Closing the tail of a field robot between side walls 312 mm apart, this piece follows an upright face from 235 mm above ground down to 210, then slopes in at 45° to the floor at 47. Its datum is the middle of the edge between the two faces: cross bars with M4 threads at ±132 mm lie behind it 17 mm above that edge and 116 and 214 mm down the slope, the lowest behind a 2 mm lip of the floor; a deck lies on top at 235 mm; a spray nozzle's mount has M4 threads at 59.5 (±22) and 99.5 (±24), with a rubber hose grommet for a 16 mm hole at 95.5; and seen from outside, a 70 g valve inside has M4 threads at 172 down, 36 and 54 to the left. Cooling air from a 28 m³/h fan must leave low on the left, wheels throw mud at it, and one a year is needed.

One sheet with one bend covers both faces, so there is no seam at the edge where the wheels throw water. I take 5052-H32, 2 mm: it bends at a 2 mm inside radius without cracking and resists damp. 

The sheet is 311.6 mm wide, 0.2 mm clear of each wall, which leaves a thin seam for sealant. It stops 0.3 mm below the deck, so the deck rests on the structure and not on this edge.

All holes are laser cut flat, before bending. Those for screws are 4.5 mm, which lets six M4 screws find the bars.

The air leaves through seven slots, 44 x 4 mm, centred 165 mm down and 100 mm to the left. Together they open about 1200 mm². They lie on the slope, which faces downward, so rain doesn't fall into them. Thrown mud can still lodge there and has to be washed out.

CAD program (FreeCAD, mm):

```python
"""Rear panel, drawn with its outside toward +x and z up. The origin lies on the ground, 325 mm inward of the edge between the two faces and 210 mm below it."""

import math
import FreeCAD as App
import Part
from FreeCAD import Vector

LENGTH, HULL_W = 650, 320
BELLY, KNEE, RIM = 47, 210, 235  # heights of the floor, the top of the slopes and the top of the sides
SLOPE = 45
SIDE_T = 4
SHEET_T = 2
BEND_R = 2
INNER_W = HULL_W - 2 * SIDE_T
PANEL_W = INNER_W - 0.4
SLOPE_L = math.hypot(KNEE - BELLY, KNEE - BELLY)
BAR = 16
TOP_BAR_Z = RIM - BAR / 2
BAR_U = (116, 214)  # middle and bottom bar, down the slope from the knee
PANEL_SCREW_Y = 132
CLEAR = {3: 3.4, 4: 4.5}  # clearance holes
VENT_W = 4
OUTLET_AT = (165, -100)  # air slots in the rear slope
BASE_U = 88.5
BASE_SCREWS = ((-29, -22), (-29, 22), (11, -24), (11, 24))
PIVOT_U = 7
VALVE_AT = (172, -45)
VALVE_PITCH = 18
HOSE_GROMMET = (16, 12, 21)


def sin(degrees):
    return math.sin(math.radians(degrees))


def cos(degrees):
    return math.cos(math.radians(degrees))


# x runs down the face, y along the panel and z outward
FRONT = App.Placement(Vector(LENGTH / 2, 0, KNEE), App.Rotation(Vector(0, 1, 0), 180 - SLOPE))
NOSE = App.Placement(Vector(LENGTH / 2, 0, TOP_BAR_Z), App.Rotation(Vector(0, 1, 0), 90))
PANEL_SCREWS = [(face, u, y) for face, u in ((NOSE, 0), (FRONT, BAR_U[0]), (FRONT, BAR_U[1])) for y in (-PANEL_SCREW_Y, PANEL_SCREW_Y)]
VALVE_HOLES = [(VALVE_AT[0], VALVE_AT[1] + s * VALVE_PITCH / 2) for s in (-1, 1)]


def hole(face, u, v, d):
    """A cutter for a round hole through the sheet."""
    cutter = Part.makeCylinder(d / 2, SHEET_T + 2, Vector(u, v, -SHEET_T - 1))
    return cutter.transformed(face.toMatrix())


def slot(face, u, v, length, width):
    """A cutter for a slot through the sheet, long along y."""
    r = width / 2
    h = length / 2 - r
    z = -SHEET_T - 1
    a, b = Vector(u + r, v - h, z), Vector(u + r, v + h, z)
    c, d = Vector(u - r, v + h, z), Vector(u - r, v - h, z)
    outline = Part.Wire([
        Part.LineSegment(a, b).toShape(),
        Part.Arc(b, Vector(u, v + h + r, z), c).toShape(),
        Part.LineSegment(c, d).toShape(),
        Part.Arc(d, Vector(u, v - h - r, z), a).toShape(),
    ])
    cutter = Part.Face(outline).extrude(Vector(0, 0, SHEET_T + 2))
    return cutter.transformed(face.toMatrix())


def bent_section():
    """The section of the sheet, at its end toward -y."""
    outer_r = BEND_R + SHEET_T
    turn = 90 - SLOPE
    centre = Vector(LENGTH / 2 - outer_r, 0, KNEE + outer_r * math.tan(math.radians(turn / 2)))

    def on_bend(r, angle):
        return centre + Vector(r * cos(angle), 0, r * sin(angle))

    foot = FRONT.multVec(Vector(SLOPE_L - 1, 0, 0))
    inner_foot = FRONT.multVec(Vector(SLOPE_L - 1, 0, -SHEET_T))
    top = Vector(LENGTH / 2, 0, RIM - 0.3)
    inner_top = Vector(LENGTH / 2 - SHEET_T, 0, RIM - 0.3)
    outer = [on_bend(outer_r, a) for a in (-turn, -turn / 2, 0)]
    inner = [on_bend(BEND_R, a) for a in (0, -turn / 2, -turn)]
    section = Part.Face(Part.Wire([
        Part.LineSegment(foot, outer[0]).toShape(),
        Part.Arc(*outer).toShape(),
        Part.LineSegment(outer[2], top).toShape(),
        Part.LineSegment(top, inner_top).toShape(),
        Part.LineSegment(inner_top, inner[0]).toShape(),
        Part.Arc(*inner).toShape(),
        Part.LineSegment(inner[2], inner_foot).toShape(),
        Part.LineSegment(inner_foot, foot).toShape(),
    ]))
    return section.translated(Vector(0, -PANEL_W / 2, 0))


def end_panel():
    """The bent sheet with the six holes for the screws into the bars."""
    panel = bent_section().extrude(Vector(0, PANEL_W, 0))
    return panel.cut([hole(face, u, y, CLEAR[4]) for face, u, y in PANEL_SCREWS])


cutters = []
for d, holes in ((HOSE_GROMMET[0], [(BASE_U + PIVOT_U, 0)]), (CLEAR[4], [(BASE_U + u, v) for u, v in BASE_SCREWS] + VALVE_HOLES)):
    cutters += [hole(FRONT, u, v, d) for u, v in holes]
for i in range(7):
    cutters.append(slot(FRONT, OUTLET_AT[0] + (i - 3) * (VENT_W + 3), OUTLET_AT[1], 44, VENT_W))

result = end_panel().cut(cutters)
Part.show(result)
```
